- Top of an outrunner motor's rotor: it joins magnet ring, shaft and propeller.
- Datum: the propeller's seating face on the motor axis, depths downward.
- Shaft: 5.03 mm, pressed in; its 7 mm collar stops the hub at depth 4.45.
- Propeller: hub 13 mm across, clamped on the seat. Its blades' trailing edges dip about 1 mm below the seat near radius 15.
- Steel ring: bore 31.4, outside 33.4 mm, top edge at depth 3.5, bonded on.
- 14 magnets inside the ring, 5 mm wide, top ends at depth 5.75, inner faces on a 28.8 mm circle. They need even spacing.
- Windings stand still below, up to depth 4.15, between radius 7.6 and 12.8. Cooling air must pass over them. Their steel core, 28 mm across, reaches up to depth 6.25; whatever turns round it needs 0.4 mm of air.
- 0.33 N m, up to 32,800 rpm (unloaded, 1,300 rpm per volt on a full 25.2 V pack).
- 4,000 needed yearly.

The ring, the shaft and the seat must run true to each other, so I turn the bell and then mill the openings. 7075-T6 is light and strong enough for thin spokes.

Five spokes, 2.4 mm wide, leave large windows from radius 7.2 to 14.2 for air. Their undersides lie at depth 3.3, 0.85 mm above the windings. At radius 14.2 the torque is 23 N, or 4.6 N a spoke. Even as a plain cantilever 7 mm long and 1.5 mm thick, a spoke sees under 23 MPa.

The crown falls from the 12.5 mm seat to depth 1.8 at the rim, which clears the blades. A 9 mm hub runs down to the shaft's collar.

A 31.36 mm spigot centres the ring with 0.02 mm for glue. Its lower 1.2 mm is cut into ribs with 14 gaps of 5.1 mm, which space the magnets without a jig.

The part in CadQuery (millimetres):

```python
"""Bell. Heights run up from the motor's mounting face; the propeller's seat, the brief's datum, is at z = 20.5."""

import math
import cadquery as cq

LEAD_IN = 0.3
TUBE_TOP = 14.5
STATOR_D = 28
STATOR_H = 7
STATOR_Z = 7.25
AIR_GAP, GLUE = 0.4, 0.02
POLES, MAGNET_W, MAGNET_H = 14, 5, 8
MAGNET_Z = STATOR_Z + (STATOR_H - MAGNET_H) / 2
BELL_D = 33.4
RING_WALL = 1
RING_Z = 4.7
RING_H = 12.3
RING_BORE = BELL_D - 2 * RING_WALL
SPIGOT_D, SPIGOT_BORE = RING_BORE - 2 * GLUE, STATOR_D + 2 * AIR_GAP
RIM_Z, RIM_H, RIM_CHAMFER = RING_Z + RING_H, 1.7, 0.7
RIB_H, RIB_GAP = 1.2, MAGNET_W + 0.1  # ribs that space the magnets
SPOKES, SPOKE_W, SPOKE_Z, WINDOW_R0, WINDOW_R1, WINDOW_CORNER = 5, 2.4, 17.2, 7.2, 14.2, 1.75
SEAT_D, SEAT_Z, CROWN_Z, BELL_HUB_D = 12.5, 20.5, 19.7, 9
STUD_D = 5
COLLAR_H = 0.7
O_RING_ROOM = 0.85
COLLAR_Z = TUBE_TOP + O_RING_ROOM
BELL_HUB_Z = COLLAR_Z + COLLAR_H


def bell_window():
    """One opening between two spokes, about the x axis."""
    half_angle = math.pi / SPOKES
    a0, a1 = [half_angle - math.asin(SPOKE_W / 2 / radius) for radius in (WINDOW_R0, WINDOW_R1)]
    x0, y0 = WINDOW_R0 * math.cos(a0), WINDOW_R0 * math.sin(a0)
    x1, y1 = WINDOW_R1 * math.cos(a1), WINDOW_R1 * math.sin(a1)
    return (
        cq.Workplane("XY", origin=(0, 0, SPOKE_Z))
        .moveTo(x0, -y0)
        .lineTo(x1, -y1)
        .threePointArc((WINDOW_R1, 0), (x1, y1))
        .lineTo(x0, y0)
        .threePointArc((WINDOW_R0, 0), (x0, -y0))
        .close()
        .extrude(SEAT_Z - SPOKE_Z)
        .edges("|Z")
        .fillet(WINDOW_CORNER)
    )


RIB_Z = MAGNET_Z + MAGNET_H - RIB_H
BELL_CROWN = [(BELL_D / 2, RIM_Z + RIM_H - RIM_CHAMFER), (BELL_D / 2 - RIM_CHAMFER, RIM_Z + RIM_H), (WINDOW_R1, RIM_Z + RIM_H),
              (SEAT_D / 2 + SEAT_Z - CROWN_Z, CROWN_Z), (SEAT_D / 2, SEAT_Z)]

r = STUD_D / 2
bell = (
    cq.Workplane("XZ")
    .polyline([
        (r + LEAD_IN, BELL_HUB_Z), (BELL_HUB_D / 2, BELL_HUB_Z), (BELL_HUB_D / 2, SPOKE_Z), (SPIGOT_BORE / 2, SPOKE_Z), (SPIGOT_BORE / 2, RIB_Z),
        (SPIGOT_D / 2 - LEAD_IN, RIB_Z), (SPIGOT_D / 2, RIB_Z + LEAD_IN), (SPIGOT_D / 2, RIM_Z), (BELL_D / 2, RIM_Z), *BELL_CROWN,
        (r, SEAT_Z), (r, BELL_HUB_Z + LEAD_IN)])
    .close()
    .revolve(360, (0, 0, 0), (0, 1, 0))
)

window = bell_window()
for i in range(SPOKES):
    bell = bell.cut(window.rotate((0, 0, 0), (0, 0, 1), i * 360 / SPOKES))

magnet_gaps = (
    cq.Workplane("XY", origin=(0, 0, RIB_Z))
    .polarArray(SPIGOT_BORE / 2, 0, 360, POLES)
    .rect(4, RIB_GAP)
    .extrude(RIB_H)
)
bell = bell.cut(magnet_gaps)

result = bell
```
